We need the four front pillars of a home robot's base frame, 80 a year. Each stands on a 5 mm floor plate and carries a 3 mm plate whose underside is 148 mm higher. Take the floor plate's top as z = 0, and the pillar's axis as centre.
- Floor plate: a hole for a countersunk M5 on the axis, from below.
- Upper plate: a hole for a countersunk M4 on the axis, from above.
- Side plate, 5 mm: its outer face is 10 mm inboard of the axis, with 5.5 mm holes at z = 28 and 123.
- Battery strap, 2 mm, on the two foremost pillars: its rear face is 10 mm ahead of the axis, with a 4.5 mm hole at z = 105.

The pillars stand on both the left and the right. When a person leans on the robot, one pillar takes up to 140 N in compression or 20 N in tension. Indoor use.

The neighbours' faces lie 10 mm from the axis on two sides, so a 20 mm square bar meets them as it comes. I saw it from 6061-T6 to 148 mm and tap it in a jig; no face needs milling.

The load doesn't size it: 140 N on 400 mm² is 0.35 MPa. The threads do. The side plate's M5 threads are 13 mm deep and their drill goes 15.4 mm, which leaves 4.6 mm of bar behind. The foot has M5, 14 mm deep, and the top M4, 11 mm deep. Along the axis, the end holes stop at least 9 mm short of the side holes.

The strap's M4 thread goes right through. A left pillar turned by 180° is then a right one, and one piece serves all four places.

The part in CadQuery (millimetres):

```python
"""Short upright."""

import cadquery as cq

SLOT_LOW = 243
SLOT_FLOOR_T = 3
SLOT_SEAT = SLOT_LOW - SLOT_FLOOR_T
FLOOR_Z, FLOOR_T = 87, 5
FLOOR_TOP = FLOOR_Z + FLOOR_T
BAR = 20
SHORT_L = SLOT_SEAT - FLOOR_TOP
SHORT_BOLT_Z = (120, 215)
STRAP_BOLT_Z = 197
PITCH = {3: 0.5, 4: 0.7, 5: 0.8, 6: 1, 8: 1.25, 10: 1.5}
CORE = {3: 2.5, 4: 3.3, 5: 4.2, 6: 5, 10: 8.5}
UP = (0, 0, 1)
DOWN = (0, 0, -1)
BACK = (-1, 0, 0)
LEFT = (0, 1, 0)


def tapped(m, depth, along, spots):
    """Blind tapped holes."""
    return [dict(at=at, along=along, d=CORE[m], depth=depth + 3 * PITCH[m], tap=m, tap_depth=depth) for at in spots]


def tapped_through(m, wall, along, spots):
    return [dict(at=at, along=along, tap=m, wall=wall) for at in spots]


def upright_holes(length, bolts):
    return [*tapped(5, 14, UP, [(0, 0, 0)]), *tapped(4, 11, DOWN, [(0, 0, length)]), *tapped(5, 13, LEFT, [(0, -BAR / 2, z - FLOOR_TOP) for z in bolts])]


SHORT_HOLES = upright_holes(SHORT_L, SHORT_BOLT_Z) + tapped_through(4, BAR, BACK, [(BAR / 2, 0, STRAP_BOLT_Z - FLOOR_TOP)])  # through, so that one piece serves both sides


def drill(body, table):
    for hole in table:
        wide = hole["tap"] / 2
        axis = cq.Plane(origin=hole["at"], normal=hole["along"])
        if "wall" in hole:
            cutter = cq.Workplane(axis).circle(wide).extrude(hole["wall"] + 0.2)
        else:
            core = hole["d"] / 2
            profile = [
                (0, 0),
                (wide, 0),
                (wide, hole["tap_depth"]),
                (core, hole["tap_depth"]),
                (core, hole["depth"] - 0.6 * core),
                (0, hole["depth"]),
            ]
            bit = cq.Workplane("XZ").polyline(profile).close().revolve(360, (0, 0), (0, 1))
            cutter = cq.Workplane(obj=bit.val().moved(axis.location))
        body = body.cut(cutter)
    return body


length = SHORT_L
holes = SHORT_HOLES

bar = cq.Workplane("XY").box(BAR, BAR, length, centered=(True, True, False))

result = drill(bar, holes)
```
